A small quadcopter's camera stands on two posts ahead of its main plate. This piece reaches forward from under that plate to hold them.

Positions are in mm, x to the tail, y from the centreline:
- It lies flat against the main plate's underside, joined by M2 screws on a 20 x 20 square centred at (-30.5, 0).
- Two more M2 screws pass through it at (-47, ±19.5), into posts above the main plate.
- The camera's posts stand on it at (-58, ±13.5), each with an M2 screw from below. Their tops are screwed to a deck 28 mm above this piece.
- A knock across the lens, 12 mm ahead of the camera's pivot, puts up to 8 N on the camera before it slips round. The pivot is at x = -65, 17.5 mm above this piece, and the lens tilts up by 0 to 35 degrees, with a stop at each end.
- It must add little mass and shed no fibres if it breaks.
- 500 are needed a year.

All the fixings lie in one plane, so a flat piece does the job: 1 mm aluminium 7075-T6, laser-cut.

The outline follows the screws. Two ears reach the outer posts, and the nose spreads into two prongs for the camera's posts, tied by a bar across the front. A D-shaped window between the prongs saves mass. Beside it each prong is still some 3.3 mm wide. At full tilt the knock acts 33 mm from there. If the deck gave no help, 8 N x 33 mm = 264 N mm would bend both prongs, and over 1.1 mm3 that is about 240 MPa, half of yield. A blow straight along the lens can't turn the camera, so slip doesn't cap it: from about 30 N, with the camera level, the prongs need the deck's help. Nor does slip cap a knock that drives the lens up at full tilt, against its stop: at 33 mm the prongs need that help from about 17 N.

Under the main plate, four triangular windows leave an X-shaped web 4.2 mm wide that joins the four stack screws. All screw holes are 2.2 mm.

CAD program (build123d, mm):

```python
"""Nose plate."""

from math import cos, radians, sin, sqrt, tan
from build123d import *

LENGTH = 94
FRONT_SPAN = 125
FRONT = (-LENGTH / 2, FRONT_SPAN / 2)
M2_CLEAR = 2.2
PLATE_T = 1
CORNER_R = 0.8
STACK = 20
NOSE_STACK_X = -30.5
NOSE_POST = (-58, 13.5)
WEB_W, WEB_REACH = 4.2, 9.5
DECK_MOUTH_R = 10.3
POST_CIRCLE = 86
FRONT_EAR = (FRONT[0], FRONT[1] - POST_CIRCLE / 2)


def rounded(corners):
    """A face through corners (x, y, radius)."""
    points, edges, ends = [Vector(x, y) for x, y, _ in corners], [], []
    for k, (point, (_, _, radius)) in enumerate(zip(points, corners)):
        back, on = (points[k - 1] - point).normalized(), (points[(k + 1) % len(points)] - point).normalized()
        run = radius / tan(radians(back.get_angle(on) / 2))
        ends.append((point + back * run, point + on * run))
        if radius:
            edges.append(Edge.make_three_point_arc(ends[k][0], point + (back + on).normalized() * (sqrt(run**2 + radius**2) - radius), ends[k][1]))
    edges += [Edge.make_line(ends[k - 1][1], ends[k][0]) for k in range(len(ends))]
    face = Face(Wire(edges))
    return face if face.normal_at().Z > 0 else -face


def both_sides(half):
    """The corners of a half outline, and their mirror image about the centre line."""
    return half + [(x, -y, r) for x, y, r in reversed(half) if y]


def pair(point):
    return [(point[0], -point[1]), point]


def turned(origin, heading, u, v):
    """The point u along a heading and v to its left."""
    c, s = cos(radians(heading)), sin(radians(heading))
    return origin[0] + u * c - v * s, origin[1] + u * s + v * c


def square(x):
    return [(x + a * STACK / 2, b * STACK / 2) for a in (-1, 1) for b in (-1, 1)]


def web_windows():
    """The four triangles that leave the X-shaped web between the stack screws."""
    apex, x = WEB_W / sqrt(2), NOSE_STACK_X
    sides = [[(x, s * apex, 1), (x + WEB_REACH - apex, s * WEB_REACH, 1), (x - WEB_REACH + apex, s * WEB_REACH, 1)] for s in (-1, 1)]
    ends = [[(x + s * apex, 0, 1), (x + s * reach, reach - apex, 1), (x + s * reach, apex - reach, 1)] for s, reach in ((-1, 11), (1, 8.8))]
    return [rounded(corners) for corners in sides + ends]


def front_ear(radius=2.9):
    """The corners of the ear that reaches an outer post, from its rear root to its front root."""
    return [(*turned(FRONT_EAR, 135, u, v), r) for u, v, r in ((-12.1, -radius, 1.5), (radius, -radius, radius - 0.1), (radius, radius, radius - 0.1), (-6.5, radius, 2))]


fork = [(*turned(NOSE_POST, 140, u, v), r) for u, v, r in ((-8, -3, 20), (3, -3, 2.9), (3, 3, 2.9), (-1.5, 3, 1))]
half = [(-17.3, 12.8, 2.8), *front_ear()[:3], (*front_ear()[3][:2], 2), (-43.2, 9, 1.2), *fork]
with BuildPart() as plate:
    with BuildSketch():
        add(rounded(both_sides(half)))
        add(web_windows(), mode=Mode.SUBTRACT)
        with BuildSketch(mode=Mode.SUBTRACT) as window:
            with Locations((NOSE_POST[0] + 0.4, 0)):
                Circle(DECK_MOUTH_R)
            with Locations((NOSE_POST[0] + 3, 0)):
                Rectangle(2 * DECK_MOUTH_R, 2 * DECK_MOUTH_R, align=(Align.MIN, Align.CENTER), mode=Mode.INTERSECT)
            fillet(window.vertices().group_by(Axis.X)[0], CORNER_R)
        with Locations(square(NOSE_STACK_X), pair(FRONT_EAR), pair(NOSE_POST)):
            Circle(M2_CLEAR / 2, mode=Mode.SUBTRACT)
    extrude(amount=PLATE_T)

result = plate.part
```
